A rocking lever at a robot's elbow passes the level from one rod to another. 600 a year, light, hosed down.

Datum: elbow axis and the robot's middle plane; "out" is the distance from that plane.
- It turns on a 65 mm shaft with two taper roller bearings of 65 × 100 × 27 mm, which lie from 190 to 217 mm and from 290 to 317 mm out. The lower arm's ear ends 168 mm out. The bearings' bores also take a shaft seal of 80 × 100 × 10 mm at the inner end and, beyond the shaft's lock nut, an end cap of 100 × 12 mm at the outer end.
- Front rod: pivots 540 mm from the elbow, 40° above level. Its stud points inward from a seat 231 mm out.
- Rear rod: pivots 455 mm from the elbow, 21.5° above level, to the rear. Its stud points outward from a seat 334 mm out.
- Each stud has an 86 mm flange, a 40 mm spigot 20 mm long, and four M8 screws on a 68 mm circle.
- Each rod pulls or pushes with up to 7.7 kN.

The two rods run in planes about 200 mm apart, so the lever has to step sideways between its ends and is twisted by their forces. Such a shape suits a sand casting in A356, with a core for the cranked inner side.

The body follows the step at a depth of 47 mm. Pockets from the inner side leave a 12 mm skin outside and ribs between the three pivots. That makes it stiff for its weight, and the smooth outer face sheds water. The pockets are 35 mm deep: straight walls would tear the core as it leaves its box, and sharp corners at the skin would invite hot tears. So the walls have 1° of draft, narrowing toward the skin by 0.6 mm a side, and 4 mm fillets at the bottom.

The hub runs from 175 to 347 mm out, clear of the ear. It is bored from both ends, 42 and 57 mm deep, and the metal left between forms the shoulders for the bearings' outer rings. The stud seats are faced and bored for the spigots, which take the side load off the screws.

The part in FreeCAD (millimetres):

```python
"""Link."""

import math
import FreeCAD as App
import Part
from FreeCAD import Vector

NEAR = Vector(0, -1, 0)
FAR = Vector(0, 1, 0)
PITCH = {8: 1.25}  # ISO 261, coarse


class Eye(tuple):
    """The x, y and radius of a round end."""


def polar(r, degrees, about=(0, 0)):
    return about[0] + r * math.cos(math.radians(degrees)), about[1] + r * math.sin(math.radians(degrees))


def circle_of(r, count, first=0, about=(0, 0)):
    return [polar(r, first + 360 * k / count, about) for k in range(count)]


def moved(point, by):
    return point[0] + by[0], point[1] + by[1]


def at_y(point, y):
    return Vector(point[0], y, point[1])


LINK_FRONT, LINK_REAR = polar(540, 140), polar(455, 21.5)
DRAFT, STOCK, LEAD_IN = 1, 3, 1
SHRINK = 0.08
BIG_BEARING = (65, 100, 27)
STUD_FLANGE = 13
STUD_SPIGOT = (40, 20)
ROD_FLANGE = {"d": 86, "screws": circle_of(34, 4, 45), "tapped": 23}
REAR_PIN_Y = 347
LINK_HUB_R, LINK_HUB_Y, LINK_THICK, LINK_FRONT_Y, ROD_EYE_R = 80, 175, 47, 218, 58
LINK_SEATS = (42, 57)  # depths of its near and far bearing
LINK_SIDE = [Eye((0, 0, 76)), (190, 75, 420), Eye((*LINK_REAR, ROD_EYE_R)), (-40, 345, 3000), Eye((*LINK_FRONT, ROD_EYE_R)), (-275, 255, 330)]
LINK_POCKETS = [[(-352, 372, 8), (-352, 312, 8), (-290, 262, 20), (-205, 250, 8), (-265, 358, 8)],
                [(-243, 356, 8), (-178, 238, 8), (-30, 112, 8), (-30, 320, 8)],
                [(-268, 238, 8), (-78, 66, 8), (-48, 98, 8), (-185, 219, 8)],  # the last corner keeps clear of the line where the floor starts to bend, for the fillet
                [(-12, 318, 8), (-12, 108, 8), (30, 98, 8), (180, 270, 8)],
                [(48, 88, 8), (62, 70, 8), (325, 222, 8), (202, 264, 8)],
                [(76, 56, 8), (95, 22, 8), (215, 96, 200), (358, 125, 8), (358, 218, 8)]]


def left(v):
    """The direction to the left of v, which is inward on a counterclockwise outline."""
    return Vector(-v.y, v.x, 0)


def outline(corners, z=0, inset=0):
    """The wire round a list of corners and eyes at height z; rounded ones can be drawn in by inset."""
    centres = [Vector(c[0], c[1], z) for c in corners]
    wraps = [c[2] if isinstance(c, Eye) else 0 for c in corners]
    sides = []
    for k in range(len(corners)):
        following = (k + 1) % len(corners)
        span = centres[following] - centres[k]
        angle = math.degrees(math.acos((wraps[k] - wraps[following]) / span.Length))
        out = App.Rotation(Vector(0, 0, 1), -angle).multVec(span).normalize()
        sides.append((centres[k] + out * wraps[k], centres[following] + out * wraps[following]))
    turns = []
    for k, corner in enumerate(corners):
        before = (sides[k - 1][1] - sides[k - 1][0]).normalize()
        after = (sides[k][1] - sides[k][0]).normalize()
        if len(corner) == 2:
            turns.append([centres[k]])
            continue
        outward = (before - after).normalize()
        if isinstance(corner, Eye):
            points = [sides[k - 1][1], centres[k] + outward * corner[2], sides[k][0]]
        else:
            half = before.getAngle(after) / 2
            leg = corner[2] * math.tan(half)
            points = [centres[k] - before * leg, centres[k] - outward * (corner[2] * (1 / math.cos(half) - 1)), centres[k] + after * leg]
        along = [before, (before + after).normalize(), after]
        turns.append([p + left(d) * inset for p, d in zip(points, along)])
    edges = []
    for k, turn in enumerate(turns):
        edges.append(Part.LineSegment(turns[k - 1][-1], turn[0]).toShape())
        if len(turn) == 3:
            edges.append(Part.Arc(*turn).toShape())
    return Part.Wire(edges)


def prism(corners, start, end, draft=0):
    """A side outline drawn out from y = start to y = end, narrowing by draft."""
    inset = abs(end - start) * math.tan(math.radians(draft))
    solid = Part.makeLoft([outline(corners, -start), outline(corners, -end, inset)], True, True)
    return solid.rotated(Vector(0, 0, 0), Vector(1, 0, 0), 90)


def drum(r, start, end, draft):
    """A round boss about the hub's axis from y = start to y = end."""
    height = abs(end - start)
    return Part.makeCone(r, r - height * math.tan(math.radians(draft)), height, Vector(0, start, 0), FAR if end > start else NEAR)


def drill_point(d):
    return d / 2 / math.tan(math.radians(59))


def faced(at, way, size, stock=STOCK + 1):
    """The cut that leaves a finished face at this place."""
    return [Part.makeCylinder(size / 2, stock, at, way)]


def seat(at, way, size, depth):
    """A flat-bottomed bore with a lead-in."""
    r, inward = size / 2, way * -1
    return [Part.makeCone(r + LEAD_IN, r, LEAD_IN, at, inward),
            Part.makeCylinder(r, depth - LEAD_IN, at + inward * LEAD_IN, inward)]


def thread(at, way, size, depth):
    """A tapped hole with its drilled core."""
    r, pitch, inward = size / 2, PITCH[size], way * -1
    core, drilled = r - pitch / 2, depth + 3 * pitch
    return [Part.makeCylinder(r, depth, at, inward),
            Part.makeCylinder(core, drilled - depth, at + inward * depth, inward),
            Part.makeCone(core, 0, drill_point(2 * core), at + inward * drilled, inward)]


def stud_cuts(pivot, y, way, flange, margin=2):
    """The seat of a flanged stud whose flange ends at y."""
    seat_y = y - way.y * STUD_FLANGE
    cuts = faced(at_y(pivot, seat_y), way, flange["d"] + margin, STUD_FLANGE - 2)
    cuts += seat(at_y(pivot, seat_y), way, STUD_SPIGOT[0], STUD_SPIGOT[1] + 1)
    for p in flange["screws"]:
        cuts += thread(at_y(moved(p, pivot), seat_y), way, 8, flange["tapped"])
    return cuts


def rim(part):
    """The edges round all the faces that look to the far side."""
    flanks = []
    for f in part.Faces:
        u0, u1, v0, v1 = f.ParameterRange
        if f.normalAt((u0 + u1) / 2, (v0 + v1) / 2).y > 0.5:
            flanks.append(f)
    edges = [e for f in flanks for e in f.Edges]
    return [e for e in edges if sum(e.isSame(other) for other in edges) == 1]


def link_inside(depth):
    """All that lies deeper than this under the link's cranked outer face."""
    front, rear = LINK_FRONT_Y + 50 - depth, REAR_PIN_Y - STOCK - depth
    corners = [(-520, 100), (520, 100), (520, rear), (75, rear, 200), (-165, front, 200), (-520, front)]
    return Part.Face(outline(corners, -120)).extrude(Vector(0, 0, 570))


def link_pocket(corners):
    """A pocket down to the skin, with draft for the core box and a rounded bottom edge."""
    room = prism(corners, 200, 350, DRAFT).common(link_inside(12))
    return room.makeFillet(4, rim(room))


def link_shape():
    link = prism(LINK_SIDE, LINK_FRONT_Y, 360, DRAFT).common(link_inside(0))
    link = link.makeChamfer(6, rim(link))
    link = link.cut(link_inside(LINK_THICK))
    for pocket in LINK_POCKETS:
        link = link.cut(link_pocket(pocket))
    drums = [drum(LINK_HUB_R + 1, LINK_FRONT_Y, y, DRAFT) for y in (LINK_HUB_Y - STOCK, REAR_PIN_Y + STOCK)]
    return link.multiFuse(drums).removeSplitter()


def link_cuts():
    cuts = stud_cuts(LINK_FRONT, LINK_FRONT_Y, NEAR, ROD_FLANGE) + stud_cuts(LINK_REAR, REAR_PIN_Y, FAR, ROD_FLANGE)
    for y, way, depth in zip((LINK_HUB_Y, REAR_PIN_Y), (NEAR, FAR), LINK_SEATS):
        cuts += faced(Vector(0, y, 0), way, 168)
        cuts += seat(Vector(0, y, 0), way, BIG_BEARING[1] - SHRINK, depth)
    return cuts


def link_room():
    return Part.makeCylinder(BIG_BEARING[1] / 2 - 2 * STOCK, 260, Vector(0, 130, 0), FAR)


def make_link():
    link = link_shape().cut(link_room())
    for cut in link_cuts():
        link = link.cut(cut)
    return link.removeSplitter()


result = make_link()
Part.show(result)
```
